On top of a robot's connector box lies a small circuit board with the back-up cell for its position encoders. It needs a cover that keeps out oily dust and splashes (IP54) and comes off easily when the cell is changed. The board is 56 x 100 mm, and its upper face lies 9.6 mm above the flat iron seat; leave 30 mm free above it for cell, plug and leads. Two M4 threads in the seat are 152 mm apart, on the board's long centre line. On the same line, 57 mm from the board's middle, the leads go down through a 12 mm hole in the seat, which the cover must take in. An NBR gasket, 1 mm thick and squeezed to 0.8 mm, lies between seat and cover. There is no load beyond a knock in service. The maker builds 300 robots a year, with one cover each.

A plain open box does the job, so the tool can be simple too. At 300 a year a two-plate aluminium mould is enough for ABS, provided that nothing needs a slide. The box's walls lean by 1.2° and both screw holes run in the direction of opening.

The box is 68 x 136 mm and 46 mm high, with 2.5 mm walls that fill and cool evenly. Inside, 43.5 mm of height on 0.8 mm of gasket leaves almost 35 mm over the board. The outer top edges are rounded by 3 mm and the inner ones by 1 mm, which helps the flow and softens a knock.

Two ears, 16 mm wide and 3 mm thick, carry the screws outside the box. The screws therefore need no seal, and two of them free the whole cover. The rim is flat all round and presses on a gasket. This must be soft closed-cell rubber, which at about 0.06 MPa asks some 30 N of each ear. Solid rubber would take at least 0.6 MPa on the rim's 970 mm², or 290 N an ear. With a lever of 8 mm that bends the ear at 97 MPa, and ABS yields at about 40. Soft rubber doesn't stop the screws, though, and at only 0.5 N m each pulls with some 600 N. So a steel M4 washer, 0.8 mm thick, must lie under each ear, in a 10 mm hole in the gasket; it takes that pull and ends the squeeze at 0.8 mm.

The part in CadQuery (millimetres):

```python
"""Battery case. z = 0 is its rim, 0.8 mm above the seat; x = y = 0 is the board's middle, and y runs along the board."""

import math
import cadquery as cq

DRAFT = math.tan(math.radians(1.2))

CASE_X, CASE_Y, CASE_H, CASE_WALL = 68, 136, 46, 2.5
CASE_SCREWS = [(0, 76), (0, -76)]


def outline(i):
    return cq.Sketch().rect(CASE_X - 2 * i, CASE_Y - 2 * i).vertices().fillet(7 - i)


def tapered(levels):
    """Lofts outline(inset) through levels (place along the axis, inset)."""
    sections = [outline(inset).moved(cq.Location(cq.Vector(0, 0, level))) for level, inset in levels]
    return cq.Workplane("XY").placeSketch(*sections).loft(ruled=True)


CASE_EAR, CASE_END = 3, CASE_SCREWS[0][1] + 7

ears = (
    cq.Workplane("XY")
    .rect(16, 2 * CASE_END)
    .extrude(CASE_EAR)
    .edges("|Z")
    .fillet(5)
    .faces(">Z")
    .workplane(origin=(0, 0, CASE_EAR))
    .pushPoints(CASE_SCREWS)
    .hole(4.5)
)

cavity = (
    tapered([(0, CASE_WALL), (CASE_H - CASE_WALL, CASE_WALL + (CASE_H - CASE_WALL) * DRAFT)])
    .faces(">Z")
    .edges()
    .fillet(1)
)

case = (
    tapered([(0, 0), (CASE_H, CASE_H * DRAFT)])
    .faces(">Z")
    .edges()
    .fillet(3)
    .union(ears)
    .cut(cavity)
)

result = case
```
